Four of these in series make one phase of a servo motor, and each sits on its own tooth, open all round while it is wound. The tooth is 4.2 mm wide and 40 mm long, with 0.175 mm of film on its flanks and yoke and rounded insulators 0.8 mm high on its ends. Measured from the motor's axis, the winding has from 17 to 24 mm radially, and the next tooth stands 30° away.

The leads must stand upright 4 mm to each side of the tooth's centreline, 23.2 mm from the axis, and end 9.7 mm beyond the core; potting covers the first 4.4 mm. Current is 2.8 A continuously. At 5,000 rpm each turn in the phase adds 0.74 V to the line voltage, which must stay under 160 V, and the more turns, the less current. Insulation is class F. Yearly need: 600,000.

The voltage sets the turns: 4 × 53 × 0.74 = 157 V, while 54 turns would give 159.8 V and leave nothing for scatter. I wind enamelled copper directly on the insulated tooth, since the open sides let the wire be laid row by row.

Wire of 0.5 mm, up to 0.566 mm over its enamel, goes in layers of twelve and eleven rows in turn, at 0.57 mm pitch. Each layer nests in the grooves of the one below, so layers are only 0.495 mm apart in the slot. At the ends the wires cross and need 0.62 mm. The fifth layer has nine rows and stays near the yoke, where the slot is wide.

A turn averages 100 mm, so the coil is about 0.68 Ω hot and gives off 2.8² × 0.68 = 5.3 W, which the potting has to carry away. The start lead comes down outside the winding, by the yoke, and both leads cross 3.9 mm above the core.

The model, in CadQuery:

```python
"""Coil.

The origin is on the motor's axis, midway along the core; y runs out along the tooth.
The leads point to -z, from the core's end at z = -20.
"""

import math
import cadquery as cq

FLANGE_L = 10.5
FRAME_L = 50.5
FRAME_Z = -FLANGE_L
BAND_Z = FRAME_Z - FRAME_L
SHELF_AT = 5
SHELF_T = 2.6
POWER_PITCH = 4
RING_T = 1.6
RING_Z = BAND_Z - SHELF_AT - SHELF_T
LEAD_TRIM = 0.5  # the most that a lead or its solder stands out of the connection board, a ring beyond the potting that the leads are soldered into
LEAD_END_Z = RING_Z - RING_T - LEAD_TRIM
SHEET, SHEETS = 0.5, 80
TOOTH_W = 4.2
YOKE_Y = 24
LINER_T = 0.175
CAP_T = 0.8
LEAD_GATE_AT = (0.8, 24.8)
WIRE_D = 0.5
TURNS, LAYERS, ROWS_A_LAYER = 53, 5, 12
ROW_PITCH, LAYER_PITCH, END_PITCH = 0.57, 0.495, 0.62  # layers nest in the slots, and cross at the coil's ends
COIL_X, COIL_Y = TOOTH_W / 2 + LINER_T + ROW_PITCH / 2, YOKE_Y - LINER_T - ROW_PITCH / 2  # the first turn's centre line
COIL_R, LEAD_R = CAP_T + 0.3, 0.6
LEAD_Y, LEAD_H = 23.2, 3.9  # the leads stand up at this y, and cross the coil's end so high above the core
STACK_L = SHEET * SHEETS  # stacked to height, within half a sheet
COIL_START, COIL_FINISH = (POWER_PITCH, LEAD_Y), (-POWER_PITCH, LEAD_Y)
COIL_LEAD = BAND_Z - LEAD_END_Z


def polar(radius, angle):
    return radius * math.cos(math.radians(angle)), radius * math.sin(math.radians(angle))


def coil_straights():
    """(layer, y) of each straight round the tooth. A layer's first and last rows are one straight short, which leaves room to climb."""
    straights = []
    for layer in range(LAYERS):
        rows = [COIL_Y - (row + layer % 2 / 2) * ROW_PITCH for row in range(ROWS_A_LAYER - layer % 2)]
        straights += [(layer, y) for y in rows[::(-1) ** layer] for _ in range(4)][1:-1]
    return straights[:4 * TURNS - 1]


def winding():
    """(corner, bend radius, move to the next row in that bend), from the tip of the start lead to that of the finish lead."""
    straights, turns, (gate_x, gate_y) = coil_straights(), [], LEAD_GATE_AT
    for n, ((layer, y), (next_layer, next_y)) in enumerate(zip(straights, straights[1:])):
        slot, end = (next_layer, layer) if n % 2 else (layer, next_layer)
        side, front = [(1, 1), (-1, 1), (-1, -1), (1, -1)][n % 4]
        corner = cq.Vector(side * (COIL_X + slot * LAYER_PITCH), y, front * (STACK_L / 2 + COIL_R + end * END_PITCH))
        turns.append((corner, COIL_R + (next_layer if layer % 2 else layer) * LAYER_PITCH, cq.Vector(0, next_y - y, 0)))
    lead = lambda radius, *way: [(cq.Vector(x, y, -STACK_L / 2 - high), radius, cq.Vector(0, 0, 0)) for x, y, high in way]
    start = lead(LEAD_R, (*COIL_START, COIL_LEAD), (*COIL_START, LEAD_H), (COIL_START[0], gate_y, LEAD_H),
                 (gate_x, gate_y, LEAD_H), (gate_x, gate_y, COIL_R), (gate_x, COIL_Y, COIL_R))
    finish = lead(LEAD_R, (corner.x, corner.y, 0), (corner.x, corner.y - ROW_PITCH, LEAD_H), (*COIL_FINISH, LEAD_H), (*COIL_FINISH, COIL_LEAD))
    return [*start, *lead(COIL_R, (COIL_X, COIL_Y, COIL_R)), *turns, *finish]


def wire_legs():
    corners = winding()
    return [after - corner - move for (corner, _, move), (after, *_) in zip(corners, corners[1:])]


def crossover(corner, radius, move, heading, onward, ease=0.08):
    """A quarter helix round the corner, eased into the straights before and after it."""
    points = [corner + heading * (sine - radius) + onward * (radius - cosine) + move * (angle / 90) for angle in range(0, 91, 15) for cosine, sine in [polar(radius, angle)]]
    helix = cq.Edge.makeSpline(points)
    share = ease / helix.Length()
    helix = helix.trim(helix.paramAt(share), helix.paramAt(1 - share))
    return [cq.Edge.makeSpline([points[0] - heading * ease, helix.positionAt(0)], [heading, helix.tangentAt(0)], scale=False), helix,
            cq.Edge.makeSpline([helix.positionAt(1), points[-1] + onward * ease], [helix.tangentAt(1), onward], scale=False)]


def wire_path():
    corners, legs = winding(), [leg.normalized() for leg in wire_legs()]
    path, tip = [], corners[0][0]
    for (corner, radius, move), heading, onward in zip(corners[1:], legs, legs[1:]):
        back = radius * math.tan(heading.getAngle(onward) / 2)
        bend = crossover(corner, radius, move, heading, onward) if move.Length else [cq.Edge.makeTangentArc(corner - heading * back, heading, corner + onward * back)]
        path += [cq.Edge.makeLine(tip, bend[0].positionAt(0)), *bend]
        tip = bend[-1].positionAt(1)
    return [*path, cq.Edge.makeLine(tip, corners[-1][0])]


path = wire_path()
coil = (
    cq.Workplane("XY", origin=path[0].positionAt(0).toTuple())
    .circle(WIRE_D / 2)
    .sweep(cq.Workplane(obj=cq.Wire.assembleEdges(path)), transition="transformed")
)

result = coil
```
